- Takes the torque of a robot's last axis from a splined drive shaft to a mitre gear. Datum: the mitre gear's apex; distances run back from it.
- Mitre gear: bore 15 with a keyway for a 5 × 5 × 16 key, its back at 34, then 1 of shims.
- Bearing: inner ring 17 across and 20 wide, from 35 to 55. It holds the shaft lengthwise.
- Oil seal for a shaft of 20, from 56 to 60.
- Drive shaft: external spline, module 0.8, 19 teeth, pressure angle 20°, from 519 to 535, with a nose of 13 that ends at 509. It slides by up to 1 mm as the arm warms.
- Room: a tube of 24 bore all round, back to 548.
- 33 N m peak, 1,870 rpm.
- 100 a year.

The tube of 24 leaves room for a 22 bar, with 1 mm all round. It is 42CrMo4, turned, with its seats ground.

From the bar's 22 the front steps down to 20 for the seal, 17 for the bearing and 15 for the gear, so everything goes on from the front. The bearing seat stops 0.5 inside the ring's face, so the gear and its shims press on the ring and not on the shaft's step. The gear is 0.02 tight and keyed.

The rear end is a socket for the spline. Its teeth are 20 long, 2 more than the spline's at each end, and run out into an undercut of 17.6 that takes the chips. That leaves a wall of 2.2, where 33 N m give 27 MPa. The keyed end of 15 sees more: about 50 MPa, before the keyway's notch is counted. The floor lies 4 beyond the nose, enough for the arm's growth.

The model, in FreeCAD:

```python
"""A6 extension shaft. z runs forward along it, and the mitre gear's apex lies at z = 1296.3."""

import math
import FreeCAD as App
import Part
from FreeCAD import Vector

ARM_LENGTH = 1500
SNUG = 0.02  # of a keyed hub on a ground seat, which carries the reversing torque without its key
JOURNAL = 0.01
KEY = dict(w=5, long=16, sunk=3)  # DIN 6885 A 5 x 5 x 16
A6_SHAFT = dict(end=747, spline=(0.8, 19))
SPLINE = dict(neck=14, long=16, nose=10, over=2, room=10, slide=4)
A6_FRONT = dict(d=22, bearing=(17, 30, 18), inner_wide=20, seal=(20, 28, 4))
FORK = dict(cross=-203.7)
SHIM = dict(t=1)  # a pack to DIN 988 behind each mitre gear sets its mounting distance
MITRE_SEAT = dict(d=15, long=18)
MITRE_SMALL = dict(back=34)
APEX = ARM_LENGTH + FORK["cross"]
X, Z = Vector(1, 0, 0), Vector(0, 0, 1)


def polar(r, angle):
    return Vector(r * math.cos(math.radians(angle)), r * math.sin(math.radians(angle)), 0)


def spur_outline(module, teeth, backlash=0.08, addendum=1):
    """Involute teeth of 20 degrees, the first on +x; backlash and addendum are in modules."""
    pitch, angle = module * teeth / 2, math.radians(20)
    base, tip, root = pitch * math.cos(angle), pitch + addendum * module, pitch - 1.25 * module

    def involute(a):
        return math.tan(a) - a

    def half(r):
        return math.degrees((math.pi / 2 - backlash) / teeth + involute(angle) - involute(math.acos(min(base / r, 1))))

    low = max(base, root)
    radii, foot = (low, (low + tip) / 2, tip), math.degrees(0.7 * (low - root) / root)
    bend = ((1, 0), (0.32, 0.29), (0, 1))
    edges = []
    for k in range(teeth):
        mid = 360 * k / teeth
        rise = [polar(r, mid - half(r)) for r in radii]
        fall = [polar(r, mid + half(r)) for r in radii[::-1]]
        if low > root:
            points = [polar(root + up * (low - root), mid - half(low) - out * foot) for up, out in bend[::-1]]
            edges.append(Part.Arc(*points).toShape())
        edges += [Part.Arc(*rise).toShape(), Part.makeLine(rise[-1], fall[0]), Part.Arc(*fall).toShape()]
        if low > root:
            points = [polar(root + up * (low - root), mid + half(low) + out * foot) for up, out in bend]
            edges.append(Part.Arc(*points).toShape())
        edges.append(Part.makeLine(polar(root, mid + half(low) + foot), polar(root, mid + 360 / teeth - half(low) - foot)))
    return Part.Face(Part.Wire(edges))


def spun(points):
    """The solid that the section (r, z) gives round the z axis."""
    outline = [Vector(r, 0, z) for r, z in points]
    return Part.Face(Part.makePolygon(outline + outline[:1])).revolve(Vector(0, 0, 0), Z, 360)


def point_of(d):
    return d / 2 * math.tan(math.radians(20))


def ream(z, d, deep):
    """A reamed hole that runs forward from z, with its mouth broken 0.5."""
    core = d - 0.3
    return spun([(0, z), (d / 2 + 0.5, z), (d / 2, z + 0.5), (d / 2, z + deep), (core / 2, z + deep),
                 (core / 2, z + deep + 1), (0, z + deep + 1 + point_of(core))])


def stepped(z0, steps):
    """The line (r, z) along steps (diameter, to z), with its outer corners broken 0.5."""
    line, radii = [], [d / 2 for d, _ in steps]
    for k, (r, (_, z1)) in enumerate(zip(radii, steps)):
        if k == 0 or r - radii[k - 1] > 0.9:
            line += [(r - 0.5, z0), (r, z0 + 0.5)]
        else:
            line.append((r, z0))
        if k == len(steps) - 1 or r - radii[k + 1] > 0.9:
            line += [(r, z1 - 0.5), (r - 0.5, z1)]
        else:
            line.append((r, z1))
        z0 = z1
    return line


def turned(z0, outside):
    """A turned body along z; outside is steps (diameter, to z) from z0."""
    return spun(stepped(z0, outside) + [(0, outside[-1][1]), (0, z0)])


def key_seat(d, z):
    """The seat of a key on +x of a shaft along z, with its middle at z."""
    half, r = (KEY["long"] - KEY["w"]) / 2, KEY["w"] / 2
    x = round(d) / 2 - KEY["sunk"]
    a, b = Vector(x, r, z - half), Vector(x, r, z + half)
    c, e = Vector(x, -r, z + half), Vector(x, -r, z - half)
    outline = Part.Wire([
        Part.makeLine(a, b),
        Part.Arc(b, Vector(x, 0, z + half + r), c).toShape(),
        Part.makeLine(c, e),
        Part.Arc(e, Vector(x, 0, z - half - r), a).toShape(),
    ])
    return Part.Face(outline).extrude(X * (KEY["sunk"] + 1))


# the socket that takes the driver's spline
module, teeth = A6_SHAFT["spline"]
tip = round(module * (teeth + 2), 1)
bore, room = round(tip - 4 * module + 0.2, 1), tip + module
z0 = A6_SHAFT["end"] + SPLINE["neck"]
z1 = z0 + SPLINE["long"]
mouth, floor = z0 - SPLINE["over"], z1 + SPLINE["nose"] + SPLINE["slide"]
teeth_end = z1 + SPLINE["over"]

A6_GEAR_X = APEX - MITRE_SMALL["back"]
A6_BEARING_X = A6_GEAR_X - SHIM["t"] - (A6_FRONT["inner_wide"] + A6_FRONT["bearing"][2]) / 2
A6_SEAL_X = A6_BEARING_X - A6_FRONT["seal"][2] - 2
steps = [
    (A6_FRONT["d"], A6_SEAL_X - 3),
    (A6_FRONT["seal"][0], A6_GEAR_X - SHIM["t"] - A6_FRONT["inner_wide"]),
    (A6_FRONT["bearing"][0] + JOURNAL, A6_GEAR_X - SHIM["t"] - 0.5),
    (MITRE_SEAT["d"] + SNUG, A6_GEAR_X + MITRE_SEAT["long"]),
]

# With the socket for the driver's spline, whose teeth run out into an undercut.
shaft = turned(mouth, steps)
shaft = shaft.cut(ream(mouth, bore, floor - mouth))
shaft = shaft.cut(Part.makeCylinder(room / 2, SPLINE["room"], Vector(0, 0, teeth_end)))

outline = spur_outline(module, teeth, 0, 1.25)
outline.translate(Vector(0, 0, mouth - 1))
shaft = shaft.cut(outline.extrude(Z * (teeth_end - mouth + 2)))

# the key lies in the middle of the last step
shaft = shaft.cut(key_seat(steps[-1][0], (steps[-2][1] + steps[-1][1]) / 2))

result = shaft.removeSplitter()
Part.show(result)
```
